The seal of a wheel bearing turns with the hub and needs clean, standing faces to rub on, out in road salt. This part provides them from the inner ring, whose ground outside is 50.5 mm across. Heights count from the seal's resting shoulder: the ring's cylinder runs from -0.7 to 5.1 mm, and the axle's shoulder bears on the ring's end face at 6.0 mm. The two radial lips lie at 0.9 and 3.3 mm. As moulded they are 51.2 and 50.9 mm across, and want 0.2 and 0.35 mm of bite a side. An axial lip reaches up to 5.7 mm at 57.8 mm diameter and wants 0.4 mm. Round them the seal's lining has a 62.8 mm bore, which ends at 4.75 mm and should be closed to a narrow gap. The lips rub at up to 5.4 m/s. 200,000 a year.

Salt and rubbing lips ask for a smooth face that does not rust, so this is 430 stainless sheet, 0.61 mm thick. The washer's hole is flanged into a sleeve, the rim is turned down, and the bore is sized in the die.

The sleeve's bore is 50.4 mm, a grip of 0.05 mm a side on the ring over about 4 mm of straight length. Its outside comes to 51.6 mm, which gives both radial lips their bite.

The disc's underside lies at 5.3 mm, 0.4 mm below the axial lip's free edge, and is flat where that lip runs. The whole part ends at 5.9 mm, 0.1 mm short of the ring's face, so the axle's shoulder never touches it. Near the sleeve the disc steps down by 0.6 mm.

The rim is 62 mm across and 1.7 mm deep. It leaves 0.4 mm to the lining, a labyrinth ahead of the lips.

The model, in FreeCAD:

```python
"""Slinger."""

import math

import FreeCAD as App
import Part
from FreeCAD import Vector

IN_LAND_R = 25.25  # the inner ring's ground outside
SHEET, BEND = 0.61, 0.7  # thickness and inside radius
GRIP = 0.05  # interference on the ring, a side; the sleeve is sized in the die
SLINGER_R = 31
SLINGER_H = 5.9
SLINGER_RIM = 1.7
STEP_R, STEP_W, STEP_H = 27.4, 0.6, 0.6
MID = SHEET / 2
SLEEVE_R, DISC_Z = IN_LAND_R - GRIP + MID, SLINGER_H - MID
SLINGER_LINE = [(SLEEVE_R, 0), (SLEEVE_R, DISC_Z - STEP_H), (STEP_R, DISC_Z - STEP_H), (STEP_R + STEP_W, DISC_Z),
                (SLINGER_R - MID, DISC_Z), (SLINGER_R - MID, SLINGER_H - SLINGER_RIM)]


def sheet_section(line):
    """One thickness of sheet along a middle line, with rounded bends."""
    edges = []
    last = Vector(line[0][0] + MID, 0, line[0][1])
    # up the left side of the line, then back along the other side
    for side in (line, line[::-1]):
        points = [Vector(x, 0, z) for x, z in side]
        ways = [(b - a).normalize() for a, b in zip(points, points[1:])]
        lefts = [Vector(-way.z, 0, way.x) * MID for way in ways]

        start = points[0] + lefts[0]
        edges.append(Part.LineSegment(last, start).toShape())
        last = start
        for i in range(1, len(points) - 1):
            turn = ways[i - 1].getAngle(ways[i])
            setback = (BEND + MID) * math.tan(turn / 2)
            a = points[i] - ways[i - 1] * setback + lefts[i - 1]
            b = points[i] + ways[i] * setback + lefts[i]
            # the arc bulges from its chord towards the corner
            bulge = (b - a).Length / 2 * math.tan(turn / 4)
            middle = (a + b) * 0.5 + (ways[i - 1] - ways[i]).normalize() * bulge
            edges.append(Part.LineSegment(last, a).toShape())
            edges.append(Part.Arc(a, middle, b).toShape())
            last = b
        end = points[-1] + lefts[-1]
        edges.append(Part.LineSegment(last, end).toShape())
        last = end
    return Part.Face(Part.Wire(edges))


result = sheet_section(SLINGER_LINE).revolve(Vector(0, 0, 0), Vector(0, 0, 1), 360)
Part.show(result)
```
